Inside a switch box, each wall screw sits at the bottom of a round cup. Once the screw is tight, the electrician covers it with this part so that no live strand can touch the head.

- Cup: bore 10 mm at its mouth, narrowing 0.6° a side, 9 mm deep; the rim is 12.8 mm across outside.
- The screw head lies on the cup's floor and may be 3.5 mm high.
- Pushed in by thumb, without tools; stays put in any position of the box; can be levered off again.
- No load beyond its own weight and vibration.
- Four go with each box: 200,000 a year.

A skirt that gripped along its whole length would be too stiff for a thumb, since cup and cap both vary. So the skirt is 0.1 mm clear of the bore on each side, and one narrow bead near its end does the holding. The bead is 10.05 mm across where the bore has narrowed to about 9.9 mm. A short cone under the brim centres the cap in the mouth.

Polypropylene suits this: it gives at the bead, both in the cup and on leaving the mould, so the tool needs no slides. A plain two-part tool won't do, though. The brim puts the core and the steel round the skirt in the same half, and the bead stands 0.19 mm proud of the skirt on each side, with no room to give while the core is inside. So the core must draw back first; then the cap is pushed out, and the bead is squeezed by about 4%, which warm polypropylene stands. Walls are about 0.8 mm throughout.

The brim, 11.4 mm across and 0.8 mm thick, stops on the cup's rim and stands proud, so a thin blade can be worked into the joint. Below it the skirt reaches 5.2 mm down and leaves 3.8 mm for the screw head.

CAD program (build123d, mm):

```python
"""Large cap, drawn brim down: z = 0 is the brim's outer face, and +z points into the cup."""

from math import radians, tan
from build123d import *

DRAFT = 0.6
PLAY = 0.1
SLOPE = tan(radians(DRAFT))
CUT = Mode.SUBTRACT
CUP_BORE = 10
LARGE_CAP_H = 6
LARGE_BRIM_D = 11.4
CAP_WALL = 0.8
CAP_GRIP = 0.05
CAP_BEAD = 0.6
bore = CUP_BORE
height = LARGE_CAP_H
brim_d = LARGE_BRIM_D
brim_t = CAP_WALL
pry = 0

body, bead, inside = bore / 2 - PLAY, (bore + CAP_GRIP) / 2, bore / 2 - PLAY - CAP_WALL
with BuildPart() as cap:
    with BuildSketch(Plane.XZ):
        Polygon((0, 0), (brim_d / 2, 0), (brim_d / 2, brim_t), (bead, brim_t), (body, brim_t + 3 * PLAY), (body - height * SLOPE, height - 2 * CAP_BEAD),
                (bead, height - 1.5 * CAP_BEAD), (bead, height - CAP_BEAD / 2), (body - PLAY, height),
                (inside, height), (inside - height * SLOPE, CAP_WALL), (0, CAP_WALL), align=None)
    revolve(axis=Axis.Z)
    if pry:  # notch for a blade
        with Locations((body + PLAY, 0)):
            Box(brim_d, pry, 2 * brim_t, align=(Align.MIN, Align.CENTER, Align.CENTER), mode=CUT)

result = cap.part
```
